This lid closes a motor's terminal box against jets of water and brings two cables in from the shaft's side; 12,000 a year. With the box's middle and the joint face as datum, it sits on an 84 x 62 mm base with M4 threads at (±37.8, ±26.5), whose rim must touch it metal to metal as an earth path, round a 2 mm rubber gasket in a bed 1.6 mm deep, and plugs and lead loops below it rise to 17 mm. At its front it takes a rubber seal and a plate, 6 mm together, on two M4 x 10 screws 7 mm up and 21.5 mm to each side, with cables of up to 10 mm at ±9 mm, 8 mm up; ahead of x = 42 mm the motor's body lies 9 mm below the joint, and nothing may rise above 20 mm.

The lid is a die casting in A380, 20 mm high. With a 2.5 mm roof it leaves 17.5 mm inside, half a millimetre over the lead loops.

The cables' seal needs a flat face larger than the wall of the box offers. I extend the front into a snout that ends at 49.3 mm and hangs 6 mm below the joint, using the free space over the motor's body with 3 mm to spare. A die slide forms its mouth, 33 x 12.5 mm, which spans both cables.

The dome draws in at the four corners, so the screws sit low on a 3 mm flange outside the sealed room.

Only the joint face and the snout's end are milled. They stay unpainted, so the base earths the lid and the lid earths the plate. The front threads are 5.1 mm deep for the 4 mm of screw that reaches them.

CAD program (CadQuery, mm):

```python
"""Box lid. The joint face and the snout's end are milled and stay bare: they bond base, lid and entry plate."""

import math
import cadquery as cq

STOCK = 0.5  # on cast faces that are machined
CAST_R = 1  # inside corners of castings
PITCH = {3: 0.5, 4: 0.7, 5: 0.8, 6: 1}
CLEAR = {3: 3.4, 4: 4.5, 5: 5.5}
BOX_L, BOX_W, BOX_R, BOX_DRAFT = 84, 62, 4, 1.5
BASE_WALL = 5
BOX_M, LID_SCREW_X, LID_SCREW_Y = 4, 37.8, 26.5
LID_FLANGE = 3
LID_H = 20
LID_WALL = 2.5
DOME_W, DOME_REAR, DOME_R, DOME_CORNER, DOME_DRAFT = 59, -39, 2.5, 3.5, 2.5
NICHE_X, NICHE_Y, NICHE_R = 32.5, 22, 4.5  # where the dome gives way to the lid screws
SNOUT_FROM, SNOUT_TO, SNOUT_LOW, SNOUT_R = 42.5, 49.3, -6, 3
MOUTH_W, MOUTH_H, MOUTH_UP, MOUTH_R = 33, 12.5, 8.4, 4
ENTRY_UP = 7
ENTRY_SCREW_Y = 21.5
ENTRY_TAP = 5.1


def slope(degrees):
    return math.tan(math.radians(degrees))


def four(x, y):
    return [(x, y), (-x, y), (-x, -y), (x, -y)]


def both_sides(half):
    """A plan from its corners on the +y side."""
    return half + [(p[0], -p[1], *p[2:]) for p in reversed(half)]


def both_flanks(half):
    """A section from its corners on the +x side."""
    return half + [(-p[0], *p[1:]) for p in reversed(half)]


def corners(points):
    """Each corner with the directions into and out of it, and its radius (0 if sharp)."""
    spots = [cq.Vector(p[0], p[1]) for p in points]
    result = []
    for i, p in enumerate(points):
        way_in = (spots[i] - spots[i - 1]).normalized()
        way_out = (spots[(i + 1) % len(spots)] - spots[i]).normalized()
        result.append((spots[i], way_in, way_out, p[2] if len(p) == 3 else 0))
    return result


def outline(points, plane="XY", offset=0):
    """A closed outline; a point's third number rounds that corner."""
    sketch = cq.Workplane(plane).workplane(offset=offset)
    for i, (corner, way_in, way_out, radius) in enumerate(corners(points)):
        half_turn = way_in.getAngle(way_out) / 2
        reach = radius * math.tan(half_turn)
        start = corner - way_in * reach
        sketch = sketch.lineTo(start.x, start.y) if i else sketch.moveTo(start.x, start.y)
        if radius:
            middle = corner + (way_out - way_in).normalized() * (radius / math.cos(half_turn) - radius)
            end = corner + way_out * reach
            sketch = sketch.threePointArc((middle.x, middle.y), (end.x, end.y))
    return sketch.close()


def inset(points, by):
    """A counterclockwise, square-cornered plan with its sides moved in."""
    moved = []
    for corner, way_in, way_out, radius in corners(points):
        x = corner.x - by * (way_in.y + way_out.y)
        y = corner.y + by * (way_in.x + way_out.x)
        turn = way_in.cross(way_out).z  # 1 at outside corners, -1 at inside ones
        moved.append((x, y, radius - by * turn) if radius else (x, y))
    return moved


def drafted(points, depth, angle, plane="XY", offset=0):
    """An extrusion whose walls lean in by the draft angle."""
    foot = outline(points, plane, offset).val()
    top = outline(inset(points, depth * slope(angle)), plane, offset + depth).val()
    return cq.Workplane(obj=cq.Solid.makeLoft([foot, top], True))


def drill_depth(size, thread):
    return thread + 2 * PITCH[size]


def tapped(size, thread):
    """A blind tapped hole from z = 0 down: the thread, the core hole beyond it and the drill's point."""
    core, deep = (size - PITCH[size]) / 2, drill_depth(size, thread)
    section = [(0, 0), (size / 2, 0), (size / 2, -thread), (core, -thread), (core, -deep), (0, -deep - core * slope(20))]
    return cq.Workplane("XZ").polyline(section).close().revolve(360, (0, 0, 0), (0, 1, 0))


LID_SCREWS = four(LID_SCREW_X, LID_SCREW_Y)
ENTRY_SCREWS = [(s * ENTRY_SCREW_Y, ENTRY_UP) for s in (1, -1)]


def entry_outline(offset):
    """The snout's end, which seal and plate repeat; x across the box, y up from the lid's underside."""
    side, lean = BOX_W / 2, slope(1)
    right = [(side + SNOUT_LOW * lean, SNOUT_LOW, SNOUT_R), (side, 0), (side - LID_H * lean, LID_H, SNOUT_R)]
    return outline(both_flanks(right), "YZ", offset)


def lid_room():
    x, y, side = NICHE_X - LID_WALL, NICHE_Y - LID_WALL, DOME_W / 2 - LID_WALL
    plan = both_sides([(BOX_L / 2 - BASE_WALL, y, 1.8), (x, y, 4.5), (x, side, 1.8), (-x, side, 1.8), (-x, y, 4.5), (DOME_REAR + LID_WALL, y, 1.8)])
    room = drafted(plan, LID_H - LID_WALL + STOCK, DOME_DRAFT, offset=-STOCK)
    return room.faces(">Z").edges().fillet(CAST_R)


def lid_mouth():
    """The cables' way through the snout."""
    section = both_sides([(MOUTH_UP + MOUTH_H / 2, MOUTH_W / 2, MOUTH_R), (MOUTH_UP - MOUTH_H / 2, MOUTH_W / 2, MOUTH_R)])
    return drafted(section, 16 + STOCK, 2.5, "ZY", -(SNOUT_TO + STOCK))


def lid_dome():
    x, y, side, r = NICHE_X, NICHE_Y, DOME_W / 2, DOME_CORNER
    plan = both_sides([(SNOUT_TO + 8, side + 0.8, r), (SNOUT_FROM + 0.2, side + 0.8, r), (SNOUT_FROM + 0.2, y, NICHE_R), (x, y, r), (x, side, r),
                       (-x, side, r), (-x, y, r - 0.7), (DOME_REAR, y, r)])
    return drafted(plan, LID_H, DOME_DRAFT).faces(">Z").edges().fillet(DOME_R)


def lid_snout():
    end = SNOUT_TO + STOCK
    flank = outline([(SNOUT_FROM - 0.2, 0), (SNOUT_FROM, SNOUT_LOW, CAST_R), (end, SNOUT_LOW), (end, LID_H), (SNOUT_FROM + 0.3, LID_H, CAST_R)], "XZ")
    return entry_outline(end).extrude(-10).intersect(flank.extrude(BOX_W, both=True))


# z = 0 is the face on the base
flange = both_sides([(SNOUT_FROM + 1, BOX_W / 2), (-BOX_L / 2, BOX_W / 2, BOX_R)])
lid = (
    lid_dome()
    .union(drafted(flange, LID_FLANGE, BOX_DRAFT))
    .union(lid_snout())
    .cut(lid_room())
    .cut(lid_mouth())
)

# lid screws
clearance = cq.Solid.makeCone(CLEAR[BOX_M] / 2 + 0.2, CLEAR[BOX_M] / 2, LID_FLANGE + STOCK)
lid = lid.cut(
    cq.Workplane("XY", origin=(0, 0, -STOCK))
    .pushPoints(LID_SCREWS)
    .eachpoint(lambda loc: clearance.moved(loc), True)
)

# milled faces: the snout's end and the joint
lid = lid.cut(cq.Workplane("YZ", origin=(SNOUT_TO, 0, 0)).rect(2 * BOX_W, 4 * LID_H).extrude(10))
lid = lid.cut(
    cq.Workplane("XY", origin=(SNOUT_FROM - BOX_L, 0, -LID_H))
    .box(2 * BOX_L, 2 * BOX_W, LID_H, centered=(True, True, False))
)

# entry plate screws
thread = tapped(BOX_M, ENTRY_TAP).val()
lid = lid.cut(
    cq.Workplane("YZ", origin=(SNOUT_TO, 0, 0))
    .pushPoints(ENTRY_SCREWS)
    .eachpoint(lambda loc: thread.moved(loc), True)
)

result = lid
```
